Sprung parts of a delivery robot's skin, the bumper and the charging contacts, each ride on two of these rods, which slide back 8 mm when touched. Taking the rod's shoulder as datum, it is screwed into a 12 mm long M8 insert through a 2 mm washer with an 8.4 mm bore; a spring fills the first 40 mm, and a ball bushing for a 3/8 inch shaft, 56 mm long, follows. A DIN 6799 clip for an 8 mm groove must stop the rod against the bushing's far end, and the spring presses with 8 to 13 N. The push may come from any side and well off centre, the rod must be tightened by hand tools, and 8,000 a year are needed.

Balls run straight on this rod, so its surface has to be hard and true. I buy hardened and ground 9.525 mm shafting and turn only the ends, which leaves the running surface as supplied.

The front end is an M8 thread reaching 13 mm ahead of the shoulder, with a 6.4 mm relief so that the shoulder sits flat on the washer. The clip's groove starts at 40 + 56 = 96 mm, is 8 mm in diameter and 1.1 mm wide, and the rod ends 3.5 mm from the groove's start. Both ends are chamfered by 0.8 mm.

A round rod gives a spanner no hold, and pliers would spoil it. A 3 mm cross hole, 8 mm from the shoulder, takes a tommy bar. It lies under the spring and never reaches the bushing, even after 8 mm of travel.

The model, in CadQuery:

```python
"""Plunger."""

import cadquery as cq

PIN_END = 3.5
PIN_GROOVE = (8, 1.1)
GUIDE_L = 49
BUSHING_FLANGE = 6
PLUNGER_D, PLUNGER_THREAD, PLUNGER_RELIEF, TOMMY_Z = 9.525, (8, 13), (6.4, 2), 8
SPRING_L = 40
PLUNGER_GROOVE = SPRING_L + BUSHING_FLANGE + GUIDE_L + 1
PLUNGER_L = PLUNGER_GROOVE + PIN_END


def clip_groove(z, d, width):
    """For a DIN 6799 clip."""
    return cq.Workplane("XY").workplane(offset=z).circle(d).circle(d / 2).extrude(width)


r, thread, tip, neck, relief = PLUNGER_D / 2, PLUNGER_THREAD[0] / 2, -PLUNGER_THREAD[1], PLUNGER_RELIEF[0] / 2, -PLUNGER_RELIEF[1]
threaded_end = [(0, tip), (thread - 0.8, tip), (thread, tip + 0.8), (thread, relief), (neck, relief), (neck, 0)]
plunger = (
    cq.Workplane("XZ")
    .polyline(threaded_end + [(r, 0), (r, PLUNGER_L - 0.8), (r - 0.8, PLUNGER_L), (0, PLUNGER_L)])
    .close()
    .revolve(360, (0, 0, 0), (0, 1, 0))
    .cut(clip_groove(PLUNGER_GROOVE, *PIN_GROOVE))
)
tommy_hole = cq.Workplane("YZ").center(0, TOMMY_Z).circle(3 / 2).extrude(2 * r, both=True)  # for a tommy bar

result = plunger.cut(tommy_hole)
```
